A robot arm's turret drive hangs through an 80 mm bore in a 6 mm deck, and one piece must hold it there, watertight, against 92 N m of tilt and 92 N m of twist. With the deck's top as zero, the deck has six M5 threads on a 122 mm circle and a 4 mm dowel on the same circle; the reducer has a 74 mm body reaching 16.5 mm down and a 95 mm flange seated at +9 mm with twelve M3 screws on 84 mm. The motor's stator, 70 mm across with 66 mm windings, butts upward at -30 mm; a bottom lid takes four M2.5 screws on 75 mm at -63 mm; a seal ring, 96 mm inside and 108 outside, stands at +8 mm on four M3 screws on 102 mm. Sixty a year.

Reducer and motor must share one axis, so I put all their seats into one turned piece of 6061. It also draws the motor's heat into the deck.

A 136 mm flange, 8 mm thick, rests on the deck. The worst of its six M5 screws takes 4 x 92 / (6 x 0.122) = 503 N from the tilt. Below, a 79.96 mm spigot centres the base in the bore and carries a groove for a 1.5 mm O-ring, squeezed by about a quarter. The six M5 threads run through the deck outside that O-ring, so their screws are set with threadlocker, which seals them too.

Inside, the bore steps from 74 mm for the reducer to 67 mm round the windings and 70.05 mm for the stator, which butts against that step. The wall round the stator is 4.7 mm, enough for the lid's M2.5 threads. A 1 mm high, 96 mm step on top centres the seal ring. Its screws come from below with sunk heads, so they are covered by the deck. The ring is bedded in sealant, as the joint under it has no O-ring.

The model, in build123d:

```python
"""Turret base; z is the height above the ground, and the deck's top is at z = 190."""

import math
from build123d import *

DECK_Z = 190
SEAT_D = 80
BASE_T = 8
BASE_D = 136
REDUCER_Z = 199
SEAT_SEAL = (SEAT_D - 2.3, 186.8)  # floor and height of the groove
PITCH = {2: 0.4, 2.5: 0.45, 3: 0.5, 4: 0.7, 5: 0.8, 6: 1, 8: 1.25, 10: 1.5}
CLEAR = {2: 2.4, 2.5: 2.9, 3: 3.4, 4: 4.5, 5: 5.5, 6: 6.6, 8: 9}
HEAD = {2: 3.8, 2.5: 4.5, 3: 5.5, 4: 7, 5: 8.5, 6: 10, 8: 13}


def sin(a):
    return math.sin(math.radians(a))


def cos(a):
    return math.cos(math.radians(a))


def ring_of(d, count, start=0, at=(0, 0)):
    return [(at[0] + d / 2 * cos(start + 360 * k / count), at[1] + d / 2 * sin(start + 360 * k / count)) for k in range(count)]


BASE_SCREWS, RING_SCREWS, REDUCER_SCREWS = ring_of(122, 6, 30), ring_of(102, 4, 45), ring_of(84, 12)
CAN_SCREWS = ring_of(75, 4, 45)
BASE_DOWEL = (61, 0)


def unit(way):
    return Vector(*[float(way[0] + "1") * (way[1] == a) for a in "XYZ"])


def spot(axis, level, p):
    return Vector(*{"X": (level, *p), "Y": (p[0], level, p[1]), "Z": (*p, level)}[axis[-1]])


def turned(profile):
    """A solid about Z through (diameter, z) corners; a third number chamfers that corner."""
    corners, flat = [], [Vector(p[0] / 2, 0, p[1]) for p in profile]
    for k, p in enumerate(profile):
        sides = flat[k - 1], flat[(k + 1) % len(flat)]
        corners += [flat[k] + (q - flat[k]).normalized() * p[2] for q in sides] if len(p) > 2 else [flat[k]]
    return Solid.revolve(Face(Wire.make_polygon(corners)), 360, Axis.Z)


def spin(profile, way="+Z", at=(0, 0), mode=Mode.ADD):
    """Revolves the profile about an axis through "at"; its z is the coordinate along that axis."""
    add(Plane(spot(way, 0, at), z_dir=unit(way)).location * turned(profile), mode=mode)


def sink(way, level, places, steps):
    """Holes that go in along "way" from "level", through (diameter, depth) corners."""
    tool = turned([(0, 0), *steps, *([(0, steps[-1][1])] if steps[-1][0] else [])])
    add([Plane(spot(way, level, p), z_dir=unit(way)).location * tool for p in places], mode=Mode.SUBTRACT)


def drill(way, level, places, d, depth, lead=0):
    sink(way, level, places, [(d + 2 * lead, 0), (d, lead), (d, depth)] if lead else [(d, 0), (d, depth)])


def clear(way, level, places, m, depth, head=0):
    """Clearance holes for M screws; head: the depth of a counterbore, or "sunk" for a countersink."""
    d, wide = CLEAR[m], max(HEAD[m] + 1, 5)
    mouth = [(2.24 * m, 0), (d, (2.24 * m - d) / 2)] if head == "sunk" else [(wide, 0), (wide, head), (d, head)] if head else [(d, 0)]
    sink(way, level, places, [*mouth, (d, depth)])


def tap(way, level, places, m, depth, through=False):
    core, deep = m - PITCH[m], depth + 2 * PITCH[m]
    sink(way, level, places, [(m, 0), (m, depth)] + ([] if through else [(core, depth), (core, deep), (0, deep + core / 2 * sin(20) / cos(20))]))


top, (d, z) = DECK_Z + BASE_T, SEAT_SEAL
groove = [(SEAT_D - 0.04, z + 1.1), (d, z + 1.1), (d, z - 1.1), (SEAT_D - 0.04, z - 1.1)]  # for a 1.5 mm O-ring
with BuildPart() as base:
    spin([(74, REDUCER_Z, 0.5), (96, REDUCER_Z), (96, top), (BASE_D, top, 1), (BASE_D, DECK_Z), (SEAT_D - 0.04, DECK_Z), *groove, (SEAT_D - 0.04, 182), (79.5, 182), (79.5, 127, 0.5),
          (70.05, 127, 0.5), (70.05, 160), (67, 160), (67, 172), (74, 172)])
    clear("-Z", top, BASE_SCREWS, 5, BASE_T)
    drill("-Z", top, [BASE_DOWEL], 4, BASE_T)
    tap("-Z", REDUCER_Z, REDUCER_SCREWS, 3, 6)
    clear("+Z", DECK_Z, RING_SCREWS, 3, BASE_T, "sunk")
    tap("+Z", 127, CAN_SCREWS, 2.5, 7)

result = base.part
```
